A camera hangs ahead of a helicopter's nose on a bracket with four struts. This is one of the upper two, which are alike.

- Rear end: lies on a cross bar, held by a vertical M5 screw.
- Front end: lies on the bracket at the same height, held by another vertical M5 screw. That screw is 290 mm further forward and 97 mm nearer the centre plane.
- Camera and bracket weigh about 0.4 kg; people will also knock against them with 100 N or so.
- Rotors and engine shake it at 16, 32 and 119 Hz, and it must not resonate.
- Ten a year, for left and right.

The two screws are 306 mm apart and both vertical, so a straight tube with two parallel cross holes is enough. It needs no end fittings, and one piece serves both sides.

12 × 2 mm tube of 6061-T6 leaves 3.4 mm beside each 5.2 mm hole. The loads are tiny for it: as a pinned column it would carry about 6 kN. Vibration is the real question. With 57 N m² of bending stiffness and 0.17 kg/m, its first frequency between the screws is about 300 Hz, far above the engine's 119.

It is sawn to 326 mm, which leaves 10 mm beyond each hole, and drilled in a jig so that the holes stay parallel.

The model, in FreeCAD:

```python
"""Upper strut."""

import FreeCAD as App
import Part
from FreeCAD import Vector

BAR = 15
BAR_HOLES = (-125, -85, 85, 125)
STRUT_BAR = (-212, 682)
STRUT_D = 12
STRUT_WALL = 2
STRUT_END = 10
NOSE_X = -530
NOSE_LENGTH = 76
X = Vector(1, 0, 0)
Z = Vector(0, 0, 1)


def drill(shape, mouths, d, depth):
    return shape.cut([Part.makeCylinder(d / 2, depth, at, way) for at, way in mouths])


NOSE_BOLT = (NOSE_LENGTH / 2 - 10, 28)


def upper_strut_ends(side):
    z = STRUT_BAR[1] + BAR / 2 + STRUT_D / 2
    return Vector(STRUT_BAR[0], side * BAR_HOLES[-1], z), Vector(NOSE_X + NOSE_BOLT[0], side * NOSE_BOLT[1], z)


def strut(length, far_bolt):
    """Lies along x; the first bolt is at the origin, along z."""
    start = X * -STRUT_END
    full = round(length) + 2 * STRUT_END
    tube = Part.makeCylinder(STRUT_D / 2, full, start, X)
    tube = tube.cut(Part.makeCylinder(STRUT_D / 2 - STRUT_WALL, full, start, X))
    # Turn the seams to the side, clear of the bolt holes
    tube.rotate(Vector(0, 0, 0), X, 90)
    return drill(tube, [(Z * -STRUT_D, Z), (X * length - far_bolt * STRUT_D, far_bolt)], 5.2, 2 * STRUT_D)


rear, front = upper_strut_ends(1)

result = strut((front - rear).Length, Z)
Part.show(result)
```
